Seal the rear of a camera head against dust and splashes. The joint is opened whenever the camera is serviced. 30 a year.

Origin: centre of the shell's end, x across, y up. The end face of the plastic shell consists of:
- top and bottom walls 2 mm wide, out to y = ±30;
- side walls from x = ±43.5 to ±46;
- corner blocks from x = ±26 to ±46 and y = ±20.5 to ±30, with a rim out to x = ±48 beyond y = ±28.5.

A flat metal plate, 96 x 60 mm, closes it with M3 screws at (±30, ±24). Each screw passes a washer 7 mm across and 1 mm thick, which lies between shell and plate and sets their distance. The camera comes out through the opening, so keep that clear except close to the screws.

The washers fix the gap at 1 mm, so the foam's thickness sets its squeeze: 1.5 mm gives 33%. That is firm enough to seal on walls only 2 mm wide, yet the screws tighten on metal and cannot crush it.

Closed-cell foam keeps water out and recovers when the head is opened again. The gasket is laser-cut from sheet as a single ring, with no joints.

Its outline follows the shell's end face. The screws need more. A 7 mm hole at y = 24 reaches in to y = 20.5, exactly the inner edge of the corner block, and would cut the foam open there. So each hole gets a collar 10 mm across, leaving 1.5 mm of foam all round the washer. The collars overhang the opening by at most 1.5 mm, close to the screws, and also hold the washers in place during assembly.

The model, in CadQuery:

```python
"""Back gasket."""

import cadquery as cq

WASHER_D = 7
HEAD_W = 96
HEAD_H = 60
HEAD_WALL = 2
HEAD_SIDE = 2.5
HEAD_RIM = 1.5
GASKET_T, GASKET_WEB = 1.5, 1.5  # foam, squeezed to a washer's thickness
CHEEK_T = 2
CHEEK_X = HEAD_W / 2 - CHEEK_T
RIB_X = 26
RIB_Y = 20.5
BACK_SCREW_X = 30
BACK_SCREW_Y = 24


def rounded_plate(width, height, radius):
    return cq.Workplane("XY").rect(width, height).extrude(GASKET_T).edges("|Z").fillet(radius)


def shell_section():
    """Across the line of sight: walls, corner ribs."""
    cheeks = (
        cq.Workplane("XY")
        .pushPoints([(-HEAD_W / 2, 0), (HEAD_W / 2, 0)])
        .rect(2 * CHEEK_T, HEAD_H - 2 * HEAD_RIM)
        .extrude(GASKET_T)
    )
    return (
        rounded_plate(HEAD_W, HEAD_H, 1)
        .cut(cheeks)
        .cut(rounded_plate(2 * (CHEEK_X - HEAD_SIDE), 2 * RIB_Y, 1))
        .cut(rounded_plate(2 * RIB_X, HEAD_H - 2 * HEAD_WALL, 1.5))
    )


screws = cq.Workplane("XY").rarray(2 * BACK_SCREW_X, 2 * BACK_SCREW_Y, 2, 2)

result = (
    shell_section()
    .union(screws.circle(WASHER_D / 2 + GASKET_WEB).extrude(GASKET_T))
    .cut(screws.circle(WASHER_D / 2).extrude(GASKET_T))
)
```
